Two hinged pieces in a cleaning robot, its lid and its brush deck, each turn on a pair of moulded trunnions 8 mm in diameter. The lower half of each trunnion lies in a recess. Design what holds it down from above, one piece for all four places: 16,000 a year.

Take the trunnion's axis as datum. The seating face is level with the axis, and a boss for a 2.9 mm thread-forming screw has its centre 10 mm to one side. Along the axis, 7.8 mm of the deck's trunnion is free, next to a collar of 10 mm diameter; the lid's has no collar and stands out 11.6 mm from the lid's side. The lid swings by 180 degrees, by hand; the deck rocks by 12.5 degrees all day in dust. Neither place gets grease. Allow for a careless pull of 40 N on the lid, shared by its two trunnions.

The trunnion rubs here without grease, so the cap is acetal, moulded, and is its own bearing. Its half bore has a radius of 4.15, which leaves 0.15 round the trunnion. The arch over it is 2.35 thick, and the cap is 7 wide to clear the collar.

One flat ear, 3 thick, runs out to 14.5 from the axis and takes the screw at 10 through a 3.4 hole. A single screw is enough. Half of the lid's pull is 20 N, and on a 10 mm lever that bends the ear by 200 N mm. Beside the hole 3.6 × 3 mm is left, with a section modulus of 5.4 mm³, so the stress is 37 MPa; acetal yields at 60 or more.

The bore is open below and everything else faces up, so the mould is two plain halves. The crown's ends stand upright to 5.6 above the seating face, which acetal allows on so low a wall; only the top 0.9 slopes in, by 15 degrees.

CAD program (build123d, mm):

```python
"""Pivot cap."""

from build123d import *

WALL, THIN = 3, 2.5
CLEAR = 3.4
TRUNNION_D = 8
CAP_SCREW = 10
PLANES = {"z": (Plane.XY, 1), "x": (Plane.YZ, 1), "y": (Plane.XZ, -1)}  # sketches are drawn in (x, y), (y, z) and (x, z)


def rect(x0, x1, y0, y1, r=0, grow=0):
    w, h = abs(x1 - x0) + 2 * grow, abs(y1 - y0) + 2 * grow
    with BuildSketch() as sketch, Locations(((x0 + x1) / 2, (y0 + y1) / 2)):
        RectangleRounded(w, h, r + grow) if r and r + grow > 0 else Rectangle(w, h)
    return sketch.face()


def disc(r, at=(0, 0)):
    with BuildSketch() as sketch, Locations(tuple(at[:2])):
        Circle(r)
    return sketch.face()


def joined(*faces, less=(), within=None):
    with BuildSketch() as sketch:
        add(faces)
        if less:
            add(less, mode=Mode.SUBTRACT)
        if within:
            add(within, mode=Mode.INTERSECT)
    return sketch.face()


def prism(face, start, end, draft=0, along="z"):
    """The face at full size at start, extruded to end. Its sides lean in by draft, or out if that is negative."""
    plane, sign = PLANES[along]
    base, way = plane.offset(sign * start), plane.z_dir * (sign if end > start else -sign)
    solid = Solid.extrude(base * face, way * abs(end - start))
    sides = [f for f in solid.faces() if abs(f.normal_at().dot(way)) < 0.5]
    return solid.draft(sides, Plane(base.origin, z_dir=way), draft) if draft else solid


def pad(faces, start, end, draft=0, along="z", mode=Mode.ADD):
    add([prism(f, start, end, draft, along) for f in (faces if isinstance(faces, list) else [faces])], mode=mode)


def pocket(faces, start, end, draft=0, along="z"):
    pad(faces, start, end, draft, along, Mode.SUBTRACT)


def holes(points, d, start, end, along="z"):
    pocket([disc(d / 2, p) for p in points], start, end, along=along)


with BuildPart() as cap:
    pad(joined(disc(TRUNNION_D / 2 + THIN), rect(0, CAP_SCREW + 4.5, 0, WALL), less=[disc(TRUNNION_D / 2 + 0.15), rect(-20, 20, -20, 0)]), -3.5, 3.5, along="x")
    pad(rect(-5, 5, -12, 20), 0, 8, 15, mode=Mode.INTERSECT)
    holes([(0, CAP_SCREW)], CLEAR, 0, 6)

result = cap.part
```
